Design the end closure for a spacecraft's hydrazine tank, two of them a year, each welded to a cylindrical barrel of 1,150 mm outside diameter and 5 mm wall. On the axis, no more than 600 mm beyond the barrel's end, it takes a welded boss with a 29.9 mm spigot, 4 mm long, under a 56 mm flange, and at the outlet end a fuel trap with a flat foot 58 mm across stands inside on the same spot. The tank works at 14 bar with relief at 17 bar, the two ends together must add at least 0.7 m³, and hydrazine wets the inside for ten years.

Volume settles the shape. Two hemispheres of 571 mm inside radius hold 4/3 × π × 0.571³ = 0.78 m³; a pair of 2:1 elliptical heads would hold half that, 0.39 m³, and miss the target.

A hemisphere also carries pressure at half a cylinder's hoop stress. With a 4 mm wall, 17 bar gives 1.7 × 573 / (2 × 4) = 122 MPa, against a yield of 275 MPa for titanium grade 2, which welds to the barrel and suits hydrazine. The outside radius is 575 mm, flush with the barrel.

At two pieces, spinning needs only a former and no press dies. The depth of 574 mm is reached in two stages. The wall meets the barrel parallel to the axis, so the joint is a butt weld, with a 1 mm step inside. At the pole the sphere gives way to a flat 60 mm across with a 30 mm hole: the boss's flange seats outside it and the trap's foot inside, and neither needs a curved face.

The model, in FreeCAD:

```python
"""Tank dome. z = 0 is the inner face of the flat at the pole; the dome opens toward +z and meets the barrel's end at z = DOME_H."""

import math
import FreeCAD as App
import Part
from FreeCAD import Vector

TANK_R = 575
TANK_T = 4
POLE_FLAT = 30
PORT_D = 30


DOME_H = math.sqrt((TANK_R - TANK_T) ** 2 - POLE_FLAT**2)  # inside, from the flat at the pole


def stations():
    """Points along the mandrel, each with the way out through the wall."""
    radius = TANK_R - TANK_T
    start = math.asin(POLE_FLAT / radius)
    sweep = math.pi / 2 - start
    length = radius * sweep
    count = max(8, round(length / min(25, math.sqrt(length) / 1.6)))
    marks = [(Vector(PORT_D / 2, 0, 0), Vector(0, 0, -1)), (Vector(POLE_FLAT, 0, 0), Vector(0, 0, -1))]
    for k in range(1, count + 1):
        angle = start + sweep * k / count
        out = Vector(math.sin(angle), 0, -math.cos(angle))
        marks.append((Vector(0, 0, DOME_H) + out * radius, out))
    return marks


def large_spun_wall(marks, t):
    """The section, on XZ, of a wall of thickness t outside a mandrel, drawn straight from station to station: within 0.08 of the curve."""
    points = [at for at, _ in marks] + [at + out * t for at, out in reversed(marks)]
    return Part.Face(Part.makePolygon(points + [points[0]]))


def make_tank_dome():
    return large_spun_wall(stations(), TANK_T).revolve(Vector(0, 0, 0), Vector(0, 0, 1), 360)


result = make_tank_dome()
Part.show(result)
```
